- Holds one leg of a removable corner bumper to the top of a robot's side rail.
- Datum: the rail's outer edge, on its top face, midway between two M5 nuts fixed in the rail.
- The nuts lie 12.7 mm either side of the datum and 10 mm in from the edge. Their screws have 9.5 mm heads and go in from above.
- The bumper's wooden board stands 0.8 mm outside the edge and rises 49.5 mm above the rail. The bumper's cloth cover fills the 0.8 mm. The board takes 4 mm wood screws from the inside, 15 mm either side of the datum and 28 mm up.
- Load: the robot is sometimes lifted by its bumpers, about 105 N at one corner, acting 38 mm outside the edge. Crash loads go straight into the rail.
- Needed: four a year.

Two faces at right angles, four screws: a length of angle does it. I choose 38.1 x 25.4 x 3.2 mm in 6061-T6 and saw it to 50 mm.

The long leg stands up, so the wood screws at 28 mm have 6 mm of metal above their countersinks. The short leg lies on the rail. Its holes are 10 mm from the heel, which leaves 2 mm between a screw's head and the upright. Angle in this alloy often has a radius of 3 mm or more in its inner corner, and the heads would ride up on it by 0.15 mm or more. So each hole gets a flat seat 10 mm wide, sunk 0.2 mm into the foot with an M5 counterbore that the hole guides. The cutter passes the upright with 1.8 mm to spare.

Lifting loads the foot most at its screw holes. There 105 N acts 48 mm out, 5 N m, on 39.4 mm of remaining width, which I count as 3 mm thick throughout because of the seats: 5,040 / 59 = 85 MPa, against a yield of about 275.

The foot's holes are 5.3 mm. The upright's are 4.2 mm, countersunk on the inner face for the wood screws. No bending or welding is needed, so the team can make a spare at an event.

CAD program (CadQuery, mm):

```python
"""Side bumper bracket."""

import cadquery as cq

M5_HOLE = 5.3
RAIL_H, FLANGE, ROW, PITCH = 77, 26, 16, 25.4
FRAME_Y = 355.5
RAIL_LOW = 45
RAIL_TOP = RAIL_LOW + RAIL_H
OUTER_Y = FRAME_Y - FLANGE
OUTER_ROW = OUTER_Y + ROW
ANGLE, ANGLE_L, ANGLE_SCREW_Z, ANGLE_SCREWS = (25.4, 38.1, 3.2), 50, 150, 30
ACROSS = (-1, 1)


def both_ways(spots):
    return [(side * x, z) for x, z in spots for side in ACROSS]


WOOD_HOLE = 4.2
WOOD_SINK = 8.2
ROOT_R = 3  # the bought angle's inner corner
HEAD_SEAT, SEAT_DEPTH = 10, 0.2  # flats for the M5 heads, which would ride up on that radius
SIDE_ANGLE = dict(row=FRAME_Y - OUTER_ROW, height=ANGLE_SCREW_Z - RAIL_TOP)


def bumper_angle(row, height):
    """Angle along X, its heel on the axis and its foot toward +y."""
    foot, upright, wall = ANGLE
    return (
        cq.Workplane("YZ")
        .polyline([(0, 0), (foot, 0), (foot, wall), (wall, wall), (wall, upright), (0, upright)])
        .close()
        .extrude(ANGLE_L / 2, both=True)
        .edges(cq.selectors.NearestToPointSelector((0, wall, wall)))
        .fillet(ROOT_R)
        .copyWorkplane(cq.Workplane("XY", origin=(0, 0, wall + ROOT_R)))
        .pushPoints(both_ways([(PITCH / 2, row)]))
        .cboreHole(M5_HOLE, HEAD_SEAT, ROOT_R + SEAT_DEPTH)
        .copyWorkplane(cq.Workplane("ZX", origin=(0, wall, 0)))
        .pushPoints([(z, x) for x, z in both_ways([(ANGLE_SCREWS / 2, height)])])
        .cskHole(WOOD_HOLE, WOOD_SINK, 90)
    )


result = bumper_angle(**SIDE_ANGLE)
```
